This part covers the end of a stator stack so that coils can be wound over it. Both ends of the motor use it: 40,000 a year. Datum is the stack's end face and the shaft axis.

Eight poles, 12 mm wide, stand 45° apart. The slots between them run from 28.5 mm radius to a flat floor at 38.2 mm, with 2.5 mm mouths for the winding needle. Film liners 0.25 mm thick stand 1.5 mm out of each slot, with a notch at the floor 5 mm wide and 4.3 mm deep. The coils build up 4.4 mm over the poles and must stay out of the 50.2 mm bore.

At one end, eight pins with 1.1 mm knurled feet stand midway between the poles at 37.3 mm radius. They carry a board whose near face is 8.5 mm above the stack. Keep between 26.5 and 40 mm radius and under the board. The winding reaches 120 °C.

One moulding does three jobs: it covers the steel, holds the wire back and carries the pins. Flame-rated, glass-filled nylon stands the 120 °C and stays stiff under wire tension.

The cheek is 1.5 mm thick, level with the liners' ends. End turns rise to 1.5 + 4.4 = 5.9 mm, so the outer rim is 6 mm high. On the bore side each pole has a guard 18 mm wide and 8.5 mm high. It holds the turns out of the bore, and its top meets the board. About 4 mm stays open between guards for the needle.

Between the coils stand eight posts with 1.0 mm holes, 3 mm deep, which grip the 1.1 mm knurls. Under each post a lug, 4.3 mm wide and 2.5 mm long, enters the slot through the liner's notch and locates the part. The rim, guards and posts have 1° of draft from the cheek's upper face, where the mould parts.

CAD program (build123d, mm):

```python
"""Insulator. z = 0 lies on the end of the stack."""

import math
from build123d import *

POLES = 8
HALF_SLOT = 180 / POLES
ROTOR_D = 50
AIR_GAP = 0.1
BORE = ROTOR_D + 2 * AIR_GAP
POLE_W, SHOE_BACK, YOKE, SLOT_FLOOR, SLOT_MOUTH, SLOT_R = 12, 28.5, 37, 38.2, 2.5, 0.3
CHEEK_T, RING_R, RING_T, RING_H = 1.5, 39.5, 1.4, 6
GUARD_W, GUARD_T, GUARD_H = 18, 1.5, 8.5
POST_W, POST_AT, LUG_L, LUG_T, LUG_PLAY = 4.5, 35.7, 2.5, 1.2, 0.1
PIN_D = 1
PIN_SUNK = 3
PIN_R = 37.3
MOULD_DRAFT = 1


def tan(degrees):
    return math.tan(math.radians(degrees))


def turned(point, degrees):
    """A point of the section, turned about the shaft."""
    c, s = math.cos(math.radians(degrees)), math.sin(math.radians(degrees))
    return (point[0] * c - point[1] * s, point[0] * s + point[1] * c)


def pattern(point, count, start=0):
    return [turned(point, start + 360 * k / count) for k in range(count)]


PINS = pattern((PIN_R, 0), POLES, HALF_SLOT)  # one beside each coil


def rounded_outline(corners):
    """A polygon of (x, y, radius) corners."""
    with BuildSketch(mode=Mode.PRIVATE) as outline:
        Polygon(*[c[:2] for c in corners], align=None)
        for radius in {c[2] for c in corners} - {0}:
            fillet([v for v in outline.vertices() if any(c[2] == radius and math.dist(c[:2], (v.X, v.Y)) < 1e-6 for c in corners)], radius)
    return outline.sketch


def revolved(corners):
    """A round body about z from its half section: (r, z) or (r, z, radius) corners."""
    with BuildPart(mode=Mode.PRIVATE) as body:
        with BuildSketch(Plane.XZ):
            add(rounded_outline([(*c, 0)[:3] for c in corners]))
        revolve(axis=Axis.Z)
    return body.part


def drafted(sketch, start, end, angle, tip=0):
    """A sketch drawn from height start to height end, narrowing by the draft angle; tip rounds the far edge."""
    way = (0, 0, math.copysign(1, end - start))
    with BuildPart(mode=Mode.PRIVATE) as body:
        extrude(Pos(0, 0, start) * sketch.faces()[0], amount=abs(end - start), dir=way)
        draft(body.faces().sort_by(Axis.Z)[1:-1], Plane((0, 0, start), z_dir=way), angle)
        if tip:
            fillet(body.faces().sort_by(Axis((0, 0, 0), way))[-1].edges(), tip)
    return body.part


def bar(x0, x1, width, radius=0):
    return rounded_outline([(x0, -width / 2, radius), (x1, -width / 2, radius), (x1, width / 2, radius), (x0, width / 2, radius)])


def slot_side(inset, mouth):
    """Corners of one winding slot, inset from the iron, from its mouth round to its mouth."""
    sin, cos = math.sin(math.radians(HALF_SLOT)), math.cos(math.radians(HALF_SLOT))
    shoe, yoke, neck = SHOE_BACK + inset, YOKE - inset, POLE_W / 2 + inset
    half = [(shoe, (shoe * sin - mouth / 2) / cos), (shoe, neck), (yoke, neck), (yoke, (SLOT_FLOOR - inset - yoke * cos) / sin)]
    return half + [turned((x, -y), 2 * HALF_SLOT) for x, y in reversed(half)]


def slot_corners():
    """A winding slot with its mouth, which opens into the bore."""
    mouth = [turned((BORE / 2 - 1, side * SLOT_MOUTH / 2), HALF_SLOT) for side in (1, -1)]
    return [(*p, SLOT_R) for p in slot_side(0, SLOT_MOUTH)] + [(*p, 0) for p in mouth]


with BuildPart() as insulator:
    with BuildSketch():  # the cheek that covers poles and yoke
        Circle(RING_R)
        RegularPolygon(SHOE_BACK - GUARD_T, POLES, major_radius=False, rotation=HALF_SLOT, mode=Mode.SUBTRACT)
        with PolarLocations(0, POLES):
            add(rounded_outline(slot_corners()), mode=Mode.SUBTRACT)
    extrude(amount=CHEEK_T)
    lean = (RING_H - CHEEK_T) * tan(MOULD_DRAFT)
    add(revolved([(RING_R - RING_T, CHEEK_T), (RING_R, CHEEK_T), (RING_R - lean, RING_H), (RING_R - RING_T + lean, RING_H)]))
    post = bar(POST_AT, RING_R - RING_T / 2, POST_W)
    with PolarLocations(0, POLES):  # guards, which keep the end turns out of the bore
        add(drafted(bar(SHOE_BACK - GUARD_T, SHOE_BACK, GUARD_W), CHEEK_T, GUARD_H, MOULD_DRAFT))
    with PolarLocations(0, POLES, HALF_SLOT):  # a post for each terminal pin, and under it a lug that enters the slot
        add([drafted(post, CHEEK_T, end, MOULD_DRAFT) for end in (RING_H, 0)])
        add(drafted(bar(SLOT_FLOOR - LUG_PLAY - LUG_T, SLOT_FLOOR - LUG_PLAY, POST_W - 2 * LUG_PLAY), 0, -LUG_L, MOULD_DRAFT, 0.3))
    with Locations(*[(*p, RING_H) for p in PINS]):
        Hole(PIN_D / 2, PIN_SUNK)

result = insulator.part
```
